- Lid of a benchtop sampler's base, 440 wide and 265 mm deep. Three racks, 5 kg together, stand on it 72 mm above the bench.
- Datum: middle of the rear edge, at bench level; x right, y forward, z up.
- Racks: 118 mm apart, the middle one at x = -6. Each has four pegs, 4.5 across and 3.5 long, 102 apart, at y = 30 and 244.
- End plates below: M3 threads at x = ±208, y = 7 and 157, z = 69.
- Supports: a cross beam at y = 36 to 52, top z = 69; posts at x = -65 and 53, y = 165, top z = 61.5.
- Chassis below: its rear and end walls reach up to z = 62.4, the left one from the rear to y = 171.4, the right one to y = 238.4. Its front lip rises at 35 degrees from y = 243.6, z = 10. The rear wall has a slot for the moving foot, open at the top, from x = -199 to 205 and down to z = 48.
- A side panel fills the left end from y = 18.5 to 150.5, up to z = 69.5. Seams round it and above the chassis walls are 0.6 mm wide.
- A moving foot, its top at z = 58, passes under the rear edge and needs at least 3 mm of air.
- Inside the left wall hangs a pump motor, shaft at y = 214, z = 40, boss 12. Four M3 screws on a 31 mm circle round y = 207 leave 3.5 mm for the wall.
- Dilute acid drips. 800 a year.

The lid must hold racks in place, carry them on a few supports and mount a motor squarely. At 800 a year one ABS injection moulding does all three.

The skin is about 3 mm thick, but only 2.2 mm in the rear wall. The deck is sunk 4 mm below the rim, which keeps drips away from the rear edge, and is open to the front. The 5 mm peg sockets are 4 mm deep, more than the skin, so each has a boss below that leaves a 2 mm floor.

Ribs 1.8 mm thick stiffen the deck. The two crosswise ones reach down 7.5 mm, and one of them stands on both posts. Those that run front to rear are 1 mm shallower and stop 1 mm before the beam, on which the deck itself lies.

Slides in the mould form both ends, so these need no draft. The left end carries an upright pad, 3.5 mm thick in all, that holds the motor's shaft level. The front leans 1 degree. Screw heads sink into 8 mm wells with 3 mm of plastic under them.

The model, in CadQuery:

```python
"""Top cover. The origin is the brief's datum, but y runs toward the rear here: the front is at y = -265."""

import math
import cadquery as cq

CLEAR = {2: 2.4, 2.5: 2.9, 3: 3.4, 4: 4.5}
DRAFT = 1
SLOPE = math.tan(math.radians(DRAFT))
BASE_W, BASE_D, BASE_TOP, BOTTOM = 440, 265, 76, 10
SIDE = BASE_W / 2
WALL, EDGE_R = 3, 2
DECK_Z, DECK_LEFT, DECK_RIGHT, RIM = 72, -184, 173, 9
DECK_MID, DECK_DRAFT = -6, 10
RACK_PITCH, SOCKET_SPAN, SOCKET_YS, SOCKET_D, SOCKET_DEEP = 118, 102, (-30, -244), 5, 4
SEAM_Z, SEAM_LEFT, SEAM_GAP = 63, -172, 0.6
SEAM_RIGHT = -239
BEVEL_Z, BEVEL_ANGLE = 25, 35
BEVEL_Y = -BASE_D + (BEVEL_Z - BOTTOM) / math.tan(math.radians(BEVEL_ANGLE))
PANEL_Y = -84.5
PANEL_Z = 44.5
PANEL_W = 132
PANEL_H = 50
COVER_SCREW_X, COVER_SCREW_YS, COVER_WELL_D, COVER_BOSS_W = 208, (-7, -157), 8, 12
RIB_T, RIB_Z, RIB_YS = 1.8, 61.5, (-85, -165)
RIB_XS = (DECK_MID - RACK_PITCH / 2, DECK_MID + RACK_PITCH / 2)
BEAM_W = 16
BEAM_Y = -44
PLATE_TOP = DECK_Z - WALL
PUMP_Y, PUMP_Z, PUMP_WALL = -214, 40, 3.5
GEAR_D = 37
GEAR_OFFSET = 7
GEAR_RING = 31
GEAR_BOSS = 12
GEAR_SCREWS = [(-GEAR_OFFSET + GEAR_RING / 2 * math.cos(math.radians(a)), GEAR_RING / 2 * math.sin(math.radians(a))) for a in (60, -60, 120, -120)]


def turned(corners):
    """A solid of revolution about z through corners (radius, z)."""
    return cq.Workplane("XZ").polyline(corners).close().revolve(360, (0, 0, 0), (0, 1, 0))


def placed(body, places):
    """Copies of a body at places (x, y)."""
    return cq.Workplane("XY").pushPoints(places).eachpoint(lambda at: body.val().moved(at))


def block(xs, ys, zs):
    return cq.Workplane("XY", origin=(xs[0], ys[0], zs[0])).box(xs[1] - xs[0], ys[1] - ys[0], zs[1] - zs[0], centered=False)


def drafted(xs, ys, zs, slope_x=SLOPE, slope_y=SLOPE):
    """A block, xs by ys at zs[0], that narrows toward zs[1]."""
    dx, dy = (abs(zs[1] - zs[0]) * s for s in (slope_x, slope_y))
    ends = []
    for (x0, x1), (y0, y1), z in ((xs, ys, zs[0]), ((xs[0] + dx, xs[1] - dx), (ys[0] + dy, ys[1] - dy), zs[1])):
        corners = [cq.Vector(x, y, z) for x, y in ((x0, y0), (x1, y0), (x1, y1), (x0, y1))]
        ends.append(cq.Wire.makePolygon(corners, close=True))
    return cq.Workplane(obj=cq.Solid.makeLoft(ends, True))


SOCKETS = [(DECK_MID + k * RACK_PITCH + s * SOCKET_SPAN / 2, y) for k in (-1, 0, 1) for s in (-1, 1) for y in SOCKET_YS]
COVER_SCREWS = [(s * COVER_SCREW_X, y) for s in (-1, 1) for y in COVER_SCREW_YS]
COVER_WELL_Z = PLATE_TOP + WALL


def deck_recess(grown=0):
    lean = math.tan(math.radians(DECK_DRAFT))
    spread = (BASE_TOP - DECK_Z) * lean
    xs, ys = (DECK_LEFT - grown - spread, DECK_RIGHT + grown + spread), (-BASE_D - 20, -RIM + grown + spread)
    return drafted(xs, ys, (2 * BASE_TOP - DECK_Z, DECK_Z - grown), lean, lean)


def cover_skin():
    """The top cover's outer body. Slides form its two ends, which stand upright."""
    reach = (BEVEL_Z - BOTTOM) * SLOPE
    skin = drafted((-SIDE, SIDE), (-BASE_D - reach, 0), (BOTTOM, BASE_TOP), slope_x=0)
    skin = skin.edges().filter(lambda e: e.Center().z > BOTTOM + 1).fillet(EDGE_R)
    return skin.cut(deck_recess())


def screw_wells():
    well = turned([(0, BASE_TOP + 1), (COVER_WELL_D / 2, BASE_TOP + 1), (COVER_WELL_D / 2 - 0.1, COVER_WELL_Z), (CLEAR[3] / 2, COVER_WELL_Z), (CLEAR[3] / 2, PLATE_TOP), (0, PLATE_TOP)])
    return placed(well, COVER_SCREWS)


def rack_sockets():
    """Blind holes in the deck for the racks' pegs."""
    socket = turned([(0, DECK_Z), (SOCKET_D / 2, DECK_Z), (SOCKET_D / 2 - 0.1, DECK_Z - SOCKET_DEEP), (0, DECK_Z - SOCKET_DEEP)])
    return placed(socket, SOCKETS)


def make_top_cover():
    under_deck, under_strip, inner = DECK_Z - WALL, BASE_TOP - WALL, SIDE - WALL + 0.6
    room = drafted((-inner, inner), (-BASE_D + WALL, 0.8 - WALL), (BOTTOM, under_strip))
    room = room.edges().filter(lambda e: e.Center().z > BOTTOM + 1).fillet(1)
    room = room.cut(deck_recess(WALL))
    for x, y in COVER_SCREWS:  # screw bosses
        half = COVER_BOSS_W / 2
        room = room.cut(drafted((x - half, x + half), (y - half, y + half), (BASE_TOP, PLATE_TOP), 4 * SLOPE, 4 * SLOPE))

    cover = cover_skin().cut(screw_wells()).cut(room)
    for x in RIB_XS:  # ribs under the deck, as far as the beam
        cover = cover.union(drafted((x - RIB_T / 2, x + RIB_T / 2), (-BASE_D + 2, BEAM_Y - BEAM_W / 2 - 1), (under_deck + 1, RIB_Z + 1), 2 * SLOPE, 2 * SLOPE))
    for y in RIB_YS:
        cover = cover.union(drafted((DECK_LEFT - 2, DECK_RIGHT + 2), (y - RIB_T / 2, y + RIB_T / 2), (under_deck + 1, RIB_Z), 0.2, 2 * SLOPE))
    socket_boss = turned([(0, under_deck - WALL), (SOCKET_D / 2 + 1.8, under_deck - WALL), (SOCKET_D / 2 + 2, under_deck), (0, under_deck)])
    cover = cover.union(placed(socket_boss, SOCKETS)).cut(rack_sockets())

    seat_y = PUMP_Y + GEAR_OFFSET  # an upright seat for the pump's motor
    seat_x, seat_zs = -SIDE + PUMP_WALL, (PUMP_Z - GEAR_RING / 2 - 1, PUMP_Z + GEAR_D / 2)
    pad = [(-SIDE + 1, seat_zs[0]), (seat_x, seat_zs[0]), (seat_x, seat_zs[1]), (seat_x + 0.3, under_strip + 1), (-SIDE + 1, under_strip + 1)]
    cover = cover.union(cq.Workplane("XZ", origin=(0, seat_y, 0)).polyline(pad).close().extrude(GEAR_D / 2 + 1, both=True))
    pump_wall_holes = (
        cq.Workplane("YZ", origin=(-SIDE, PUMP_Y, PUMP_Z))
        .pushPoints([(-x, y) for x, y in GEAR_SCREWS])
        .circle(CLEAR[3] / 2)
        .pushPoints([(0, 0)])
        .circle((GEAR_BOSS + 0.5) / 2)
        .extrude(PUMP_WALL)
    )
    cover = cover.cut(pump_wall_holes)

    panel = [PANEL_Y + s * (PANEL_W / 2 + SEAM_GAP) for s in (-1, 1)]
    panel_top = PANEL_Z + PANEL_H / 2 + SEAM_GAP
    left = [(SEAM_LEFT - 0.5, 0), (SEAM_LEFT, SEAM_Z), (panel[0] - 0.1, SEAM_Z), (panel[0], panel_top), (panel[1], panel_top), (panel[1] + 0.1, SEAM_Z), (1, SEAM_Z), (1, 0)]
    cover = cover.cut(cq.Workplane("YZ", origin=(-SIDE, 0, 0)).polyline(left).close().extrude(WALL + 1))
    right = [(SEAM_RIGHT - 0.5, 0), (SEAM_RIGHT, SEAM_Z), (1, SEAM_Z), (1, 0)]
    cover = cover.cut(cq.Workplane("YZ", origin=(SIDE, 0, 0)).polyline(right).close().extrude(-(WALL + 1)))
    cover = cover.cut(block((-SIDE, SIDE), (-2 * WALL, 1), (0, SEAM_Z)))
    bevel = [(BEVEL_Y, BOTTOM), (-BASE_D, BEVEL_Z), (-BASE_D - 1, BEVEL_Z), (-BASE_D - 1, BOTTOM)]
    cover = cover.cut(cq.Workplane("YZ").polyline(bevel).close().extrude(SIDE, both=True))
    return cover.cut(block((-inner + 2, inner - 2), (-BASE_D - 1, -BASE_D + 2 * WALL), (0, BEVEL_Z)))  # the bevel's cheeks are only the end walls, so that the core draws


result = make_top_cover()
```
